This panel closes one side of a router carriage and comes off alone for service. 40 are needed a year.

Datum: the middle of the carriage plate's 25.4 mm edge, at its lower end; x to the rear, z up.

- M5 threads: plate edge at x 0, z 35, 210, 465, 595; shelf edge at z 248.7, x 72.7, 364.7; roof bars, whose ends the panel helps to carry, at z 693.6, x 66.7, 138.7, 364.7.
- The roof's top is at z 705, from x -29 to the back sheet at 383.
- The shelf's underside is at z 236. Below it, the beam and its rails pass through behind x 25.
- A shelf arm and the cable chain on it come out sideways, x 232 to 349, up to z 299. The arm's roots are rounded by 7 mm, so at the shelf's edge it spans x 225 to 356.
- A 40 mm rubber buffer hits the panel over the plate's edge, at z 107, with up to 7 J.

With every screw going straight into an edge behind it, the panel can be flat: 1.9 mm DC01 sheet, laser cut and powder coated, with no bends to set up for 40 pieces.

The outline follows the carriage. Above the shelf it runs back to the cover's rear at x 383. Below, only a strip 41 mm wide goes down beside the plate; it ends at x 11.7, 1 mm short of the plate's back and clear of the beam.

A notch, 133 mm wide and open at the bottom, lets the shelf arm and the chain out with about 8 mm at each side and 6 above. At the arm's rounded roots only 0.8 mm is left at each side, which is still more than the 0.25 that the 5.5 mm screw holes let the panel shift.

The strip also takes the buffer's blow. There the plate's edge backs the sheet behind the buffer's middle, so it is squeezed more than bent, and the nearest screws, at z 35 and 210, stay clear of the rubber.

Nine M5 screws hold the panel; the top three also carry the roof bars' ends. Corners are rounded to 3.9 mm and edges broken by 0.4.

CAD program (build123d, mm):

```python
"""Near cover side. Its origin lies 42.7 behind the brief's datum and 15 above it, midway through the sheet."""

from build123d import *

RAIL_25 = (23, 22, 6, 9, 36, 5.5)  # HGR25 with HGW25CA blocks
RAIL_20 = (20, 17.5, 5, 8.5, 30, 4.6)  # HGR20 with HGH20CA blocks
PLATE_T = 25.4
DRIVE_OUT = RAIL_25[4] + PLATE_T  # from the rack's seat to the drive's mounting face
BEAM_H = 185
CARRIAGE_BACK = -RAIL_20[4]
CARRIAGE_MID = CARRIAGE_BACK - PLATE_T / 2
SHELF_TOP = BEAM_H + DRIVE_OUT
SKIN_T, SKIN_R, SKIN_FRONT, SKIN_LEG, SKIN_BACK, SKIN_LOW, SKIN_TOP = 1.9, 2, -72, -31, 340, -5, 690
SKIN_SCREW_H = (20, 195, 450, 580)
SKIN_SCREW_X = (30, 322)
BRACKET_X = 60
TIE_BAR = 19.05
TIE_BAR_X = (BRACKET_X - 36, BRACKET_X + 36, SKIN_SCREW_X[1])
CHAIN_H = 38
X_TRAY_W = 127
X_TRAY_X = 248
THREADS = {3: (0.5, 2.5, 3.4, 6.5), 4: (0.7, 3.3, 4.5, 8), 5: (0.8, 4.2, 5.5, 10), 6: (1, 5, 6.6, 11), 8: (1.25, 6.8, 9, 15), 10: (1.5, 8.5, 11, 18)}
EDGE_BREAK = 0.4  # on cut edges that a hand meets
Y = Vector(0, 1, 0)
BELOW = (Align.CENTER, Align.CENTER, Align.MAX)


def facing(point, way):
    return Location(Plane(origin=point, z_dir=way))


def drill(points, way, d, depth):
    """Holes into the face that looks along way; a thread that runs through has its major diameter."""
    with Locations(*[facing(point, way) for point in points]):
        Cylinder(d / 2, depth, align=BELOW, mode=Mode.SUBTRACT)


def clear(points, way, m, depth):
    drill(points, way, THREADS[m][2], depth)


def break_edges(part, way):
    """Chamfers the rims of the two faces that lie furthest apart along way: a plate's sides, or a section's ends."""
    faces = part.faces().sort_by(Axis((0, 0, 0), way))
    chamfer([*faces[0].outer_wire().edges(), *faces[-1].outer_wire().edges()], EDGE_BREAK)


SKIN_SCREWS = [(CARRIAGE_MID, h) for h in SKIN_SCREW_H] + [(x, SHELF_TOP - PLATE_T / 2) for x in SKIN_SCREW_X] + [(x, SKIN_TOP - SKIN_T - TIE_BAR / 2) for x in TIE_BAR_X]
chain = True

low = SHELF_TOP - PLATE_T
with BuildPart() as part:
    with BuildSketch(Plane.XZ) as side:
        Polygon((SKIN_FRONT, SKIN_LOW), (SKIN_LEG, SKIN_LOW), (SKIN_LEG, low), (SKIN_BACK, low), (SKIN_BACK, SKIN_TOP), (SKIN_FRONT, SKIN_TOP), align=None)
        if chain:
            with Locations((X_TRAY_X, low)):
                Rectangle(X_TRAY_W + 6, 2 * (PLATE_T + CHAIN_H + 6), mode=Mode.SUBTRACT)
        fillet(side.vertices(), SKIN_R + SKIN_T)
    extrude(amount=SKIN_T / 2, both=True)
    break_edges(part, Y)
    clear([(x, SKIN_T / 2, h) for x, h in SKIN_SCREWS], Y, 5, SKIN_T)

result = part.part
```
